The nose of a 1.5 kg floor robot rests on one small swivelling roller, which carries 3.3 N. It turns on a fixed 2 mm steel pin whose axis is 8 mm above the floor, between two cheeks 10.6 mm apart. The fork's roof is 9.6 mm above the pin. Under the roof, on the swivel axis, hangs the head of the fork's stem, 6.4 mm across and 1.2 mm deep, its lower edge rounded to a radius of 0.5 mm. The fork's skirt stands 13.6 mm from the swivel axis, and its lower edge is 1.5 mm above the pin's axis. The fork swivels about an upright axis 5 mm ahead of the pin, and the roller has to scrub round on the spot each time the robot turns. It runs at up to 0.22 m/s on hard floors it must not mark, in dust and without grease. One a robot, 100,000 a year.

The pin's height fixes the diameter at 16 mm. The free choice is the tread: a cylinder would scrub across its full width at each turn, so this one is a barrel that falls from 16 mm at the crown to 12.8 at the ends and touches a hard floor only near its middle.

PA6 runs dry on steel and wears well. The bore is 2.2 mm, loose enough for some dust. The speed is modest: 0.22 m/s on an 8 mm radius is about 260 rpm.

A width of 10 mm leaves 0.3 mm to each cheek. The crown clears the stem's head and the skirt by 0.7 mm each. Both ends are cored out to a 2 mm web, which avoids a thick lump that would sink as it cools. The crown is also where the mould parts, so both halves release freely. That puts the seam on the very line that runs on the floor, so its flash must be kept under 0.05 mm or tumbled off, lest it mark the floor.

CAD program (CadQuery, mm):

```python
"""Caster roller, drawn with its axis upright along z and its middle at the origin; in the robot the axis lies level."""

import cadquery as cq

PIN_D = 2.0
ROLLER_D = 16.0
ROLLER_W = 10.0

half, r = ROLLER_W / 2, ROLLER_D / 2
roller = (
    cq.Workplane("XZ")
    .moveTo(0, -half)
    .lineTo(r - 1.6, -half)
    .threePointArc((r, 0), (r - 1.6, half))
    .lineTo(0, half)
    .close()
    .revolve(360, (0, 0), (0, 1))
    .faces(">Z")
    .workplane(origin=(0, 0, 0))
    .hole(PIN_D + 0.2)
)
for way in (1, -1):
    groove = (
        cq.Workplane("XZ")
        .polyline([(2.6, way * half), (r - 2.9, way * half), (r - 3, way), (2.7, way)])
        .close()
        .revolve(360, (0, 0), (0, 1))
    )
    roller = roller.cut(groove)

result = roller
```
